At the tip of a robot's swinging track arm, a belt pulley turns on two sealed ball bearings, 10 × 26 × 8 mm, with inner rings 15.1 mm across. We need the fixed axle that carries them.

Heights count from the inner arm plate:
- the bearings sit from 1 to 9 and from 13 to 21 mm;
- the plate has a countersunk hole for an M5 screw, which reaches 7.2 mm beyond it;
- the far end is held by a cap with a flat face at 21.2 mm, a 7.8 mm bore from there to 25.3 mm, then an M6 thread to 32.7 mm. The cap turns in an outer plate, which bears it from 35.2 to 38 mm, in line with the M5 screw.

The belt is slid on slack. The pulley's centre must then move outward by at least 1.5 mm and stay there, while both plates stay put. Load: 1.06 kN across the bearings. Mud and water. 40 a year.

Both supports are fixed and in line, yet the pulley has to move. An eccentric does that in one piece: the 9.98 mm journal stands 1 mm off the axis of foot and stud, so half a turn shifts the pulley by 2 mm. The M5 screw in the foot then locks it.

The foot is 13 mm across and 1 mm high. Even with the throw it reaches 7.5 mm from the journal's centre, just inside the inner ring's 7.55 mm, so it never rubs the outer ring. The journal ends at 21.2 mm, 0.2 mm beyond the bearing, so the cap clamps on the axle and not on the bearing. A 7.76 mm pilot centres the cap ahead of the M6 stud, and a groove gives the thread a run-out.

Taken as one load midway between the bearings, the 1.06 kN bends the journal with about 8.2 N m. With the M5 thread inside, the journal sees some 95 MPa, which suits 303 stainless. It is turned with a stub left on, by which it is held to mill the eccentric.

The part in build123d (millimetres):

```python
"""Tip axle. The face of the inner arm plate, from which heights count, lies at z = 170."""

from functools import cache
from build123d import *

PITCH = {2.5: 0.45, 3: 0.5, 4: 0.7, 5: 0.8, 6: 1, 8: 1.25, 12: 1.5, 16: 1.5, 20: 1.5}  # ISO 261
PULLEY = (171, 202)
PULLEY_HUB_END = 191
GUIDE_START = 170
TIP_SHOULDER, TIP_PILOT_D, TIP_STUD = PULLEY_HUB_END + 0.2, 7.8, (195, 202)  # the tip's cap seats on its axle, clear of the bearings
THROW = 1  # of the eccentric tip axle; as drawn the belt slides on, and half a turn takes up twice as much
UP, DOWN = (0, 0, 1), (0, 0, -1)


def discs(d, points=((0, 0),)):
    with BuildSketch() as sketch:
        with Locations(*points):
            Circle(d / 2)
    return sketch.sketch


def section(*points):
    """Half a round piece, for revolving: corners (r, z), or (r, z, chamfer)."""
    line = []
    for before, (r, z, *cut), after in zip([points[-1], *points], points, [*points[1:], points[0]]):
        here = Vector(r, z)
        line += [here + (Vector(*p[:2]) - here).normalized() * cut[0] for p in (before, after)] if cut else [here]
    with BuildSketch(Plane.XZ) as sketch:
        Polygon(*line, align=None)
    return sketch.sketch


def pad(sketch, z0, z1, on=Plane.XY, mode=Mode.ADD):
    extrude(on.offset(z0) * sketch, amount=z1 - z0, dir=on.z_dir, mode=mode)


def facing(point, way=UP):
    return Plane(origin=point, z_dir=way).location


def level(points, z, way=UP):
    """Places at points (x, y) on a face at height z that looks along way."""
    return [facing((x, y, z), way) for x, y in points]


def drill(hole, places):
    add([place * hole for place in places], mode=Mode.SUBTRACT)


@cache
def hole_of(*profile):
    with BuildPart() as hole:
        revolve(section((0, 0), *profile), Axis.Z)
    return hole.part


def tapped(d, depth):
    core, end = round(d - PITCH[d], 2) / 2, depth + 3 * PITCH[d]
    return hole_of((d / 2, 0), (d / 2, -depth), (core, -depth), (core, -end), (0, -end - 0.6 * core))


@cache
def make_tip_axle():
    """Its foot is screwed to the inner arm; the pulley then slides onto its eccentric journal"""
    (start, end), pilot = TIP_STUD, TIP_PILOT_D / 2 - 0.02
    with BuildPart() as part:
        revolve(section((0, GUIDE_START), (6.5, GUIDE_START), (6.5, PULLEY[0]), (pilot, PULLEY[0]), (pilot, start, 0.3), (2.3, start), (2.3, start + 1.6), (3, start + 1.6), (3, end, 0.7), (0, end)), Axis.Z)
        pad(discs(9.98, [(-THROW, 0)]), PULLEY[0], TIP_SHOULDER)
        drill(tapped(5, 9), level([(0, 0)], GUIDE_START, DOWN))
    return part.part


result = make_tip_axle()
```
